Two of these hold a beam trolley together, 3,000 a year in all. Each passes through a stack of plates and tubes with 37 mm holes. The stack is always 230 mm long, even when its pieces are rearranged for another beam. Take the stack's middle as datum.

An M36 nut to ISO 4032, 31 mm high, sits on each end. An 8 mm spring pin goes crosswise through each nut at half its height, and must line up again after every rearrangement.

The nuts are tightened to a clamp of 110 kN. The side plates add bending: normally 445 N m per bolt, 890 if one bolt takes a plate's whole share, and 1.5 times that in proof. Indoor use.

The clamp and the bending add up at the thread root, 31 mm across. In proof 1.5 x 890 N m gives about 450 MPa there, and 110 kN on the thread's 817 mm² adds 135. Tempered 42CrMo4, with a yield above 650 MPa, carries this; mild steel would not.

The piece is a plain 36 mm bar, turned and blackened, with no forged head. Both ends are alike, so it fits either way round.

Its length is the stack, two nuts and 3 mm beyond each nut: 230 + 62 + 6 = 298 mm. The 3 mm ends are chamfered to start the nuts. The 8 mm pin holes lie 130.5 mm either side of the middle, at the nuts' half height. They are drilled together with the nuts at assembly, since nobody can predict where a tightened nut stops.

The model, in CadQuery:

```python
"""Cross bolt."""

import cadquery as cq

PLATE_T = 20
BOLT_D = 36
BOLT_CHAMFER = 3
NUT_H = 31
PIN_D = 8
SLEEVE_L = 67
SPACER_L = 12
SHIM_T = 4  # one lies under each nut as its washer
SHIMS = 4  # spare, behind the plain plate
SPARE_L = SPACER_L + SHIMS * SHIM_T
INNER_X = PLATE_T / 2 + SLEEVE_L
OUTER_X = INNER_X + PLATE_T
STACK_L = 2 * (OUTER_X + SHIM_T) + SPARE_L
BOLT_L, PIN_Z = STACK_L + 2 * (NUT_H + BOLT_CHAMFER), (STACK_L + NUT_H) / 2

bolt = (
    cq.Workplane("XY")
    .circle(BOLT_D / 2)
    .extrude(BOLT_L / 2, both=True)
    .edges("%CIRCLE")
    .chamfer(BOLT_CHAMFER)
)
pin_holes = (
    cq.Workplane("XZ", origin=(0, BOLT_D, 0))
    .pushPoints([(0, -PIN_Z), (0, PIN_Z)])
    .circle(PIN_D / 2)
    .extrude(2 * BOLT_D)
)

result = bolt.cut(pin_holes)
```
